On each side of an outdoor vehicle's body, this part carries the suspension's rocker, which swings through 15° on it; two are needed a year. It stands on a 6 mm plate with a 16 mm bore and four M5 threads on a 42 mm circle round it. Measured outward from the plate's face, the rocker's hub runs from 26.5 to 71.5 mm over the flanges of its two plain bushes. These have 24 mm flanges and 16.04 mm bores, which close by up to 0.07 mm when pressed in and by 0.06 mm more when soaked. A 25 mm cap, drawn up by an M6 screw on the axis, must keep the hub on without clamping it. A 3 g bump loads the hub's middle with 375 N, and the part should also stand 22 N m of tipping. Dust and rain reach it.

The bushes run dry in the wet, so their journal must not rust: I turn the stub in one piece from 303 stainless.

- **Journal:** Ø15.9 mm leaves 0.07 mm of play once the bushes are pressed in, and 0.01 mm when they are soaked. It is 45.2 mm long for a 45 mm hub, so the cap seats on its end and leaves 0.2 mm of end play.
- **Strength:** at the journal's root, 375 × 0.0226 + 22 = 30 N m gives 77 MPa nominal. The M6 hole ends well short of that section.
- **Neck:** Ø26 mm, a shoulder for the 24 mm bush flange. It leaves 3 mm beside 10 mm washers on the 42 mm circle.
- **Foot:** a Ø15.97 × 5 mm pilot centres the stub and stops short of the plate's back. The flange is Ø56 × 5 mm. Its four screws resist 375 × 0.049 + 22 = 40 N m, or about 0.7 kN each.

The part in build123d (millimetres):

```python
"""Pivot stub."""

import math
from functools import cache
from build123d import *

def polar(radius, angle):
    return radius * math.cos(math.radians(angle)), radius * math.sin(math.radians(angle))


def circle_of(diameter, count=4, first=45):
    return [polar(diameter / 2, first + 360 * k / count) for k in range(count)]


DOWN = (Align.CENTER, Align.CENTER, Align.MAX)
PITCH = {3: 0.5, 4: 0.7, 5: 0.8, 6: 1, 16: 1.5, 20: 1.5, 22: 1.5}
CLEAR = {3: 3.4, 4: 4.5, 5: 5.5, 6: 6.6}
SLIP = 0.03
LEG_X = 305
TUBE, PLATE = 35, 4
END_THREAD = 18
ROCKER_BUSH = (16, 18, 12, 24)
BUSH_FLANGE = 1
END_PLAY = 0.1
JOURNAL_UNDER = 0.1  # leaves the journal play once the rocker's hub is pressed together and its bushes have swollen in the damp
BODY_W = 500
SIDE = BODY_W / 2
PIVOT_PLATE_T = 6
STUB_FLANGE, STUB_FLANGE_T, STUB_PCD, STUB_PILOT = 56, 5, 42, 5
STUB_JOURNAL = TUBE + 2 * (PLATE + BUSH_FLANGE + END_PLAY)
STUB_NECK = LEG_X - STUB_JOURNAL / 2 - SIDE - PIVOT_PLATE_T - STUB_FLANGE_T
STUB_OUTSIDE = [(ROCKER_BUSH[0] - SLIP, STUB_PILOT), (STUB_FLANGE, STUB_FLANGE_T), (26, STUB_NECK), (ROCKER_BUSH[0] - JOURNAL_UNDER, STUB_JOURNAL)]


def contour(steps, z=0, inside=False, edge=0.5):
    """(radius, z) along turned steps of (diameter, length), with a lead-in chamfer on every outer corner."""
    out, points = (-1 if inside else 1), []
    radii = [d / 2 for d, _ in steps]
    for k, (r, (_, length)) in enumerate(zip(radii, steps)):
        before = min(edge, out * (r - radii[k - 1]) / 2) if k else edge
        after = min(edge, out * (r - radii[k + 1]) / 2) if k < len(steps) - 1 else edge
        points += [(r - out * before, z), (r, z + before)] if before > 0.1 else [(r, z)]
        z += length
        points += [(r, z - after), (r - out * after, z)] if after > 0.1 else [(r, z)]
    return points


def half_section(outside, inside=None, z=0):
    outer = contour(outside, z)
    inner = contour(inside, z, True) if inside else [(0, z), (0, outer[-1][1])]
    with BuildSketch() as section:
        Polygon(*outer, *inner[::-1], align=None)
    return Plane.XZ * section.sketch


def bore(d, depth):
    Cylinder(d / 2, depth, align=DOWN, mode=Mode.SUBTRACT)


def tapped(size, depth):
    """A blind thread, drilled three pitches deeper."""
    bore(size, depth)
    bore(size - PITCH[size], depth + 3 * PITCH[size])


def at_height(points, z):
    return [(x, y, z) for x, y in points]


@cache
def make_pivot_stub():
    with BuildPart() as stub:
        revolve(half_section(STUB_OUTSIDE, z=-STUB_PILOT), Axis.Z)
        with Locations(*at_height(circle_of(STUB_PCD), STUB_FLANGE_T)):
            bore(CLEAR[5], STUB_FLANGE_T)
        with Locations((0, 0, STUB_FLANGE_T + STUB_NECK + STUB_JOURNAL)):
            tapped(6, END_THREAD)
    return stub.part


result = make_pivot_stub()
```
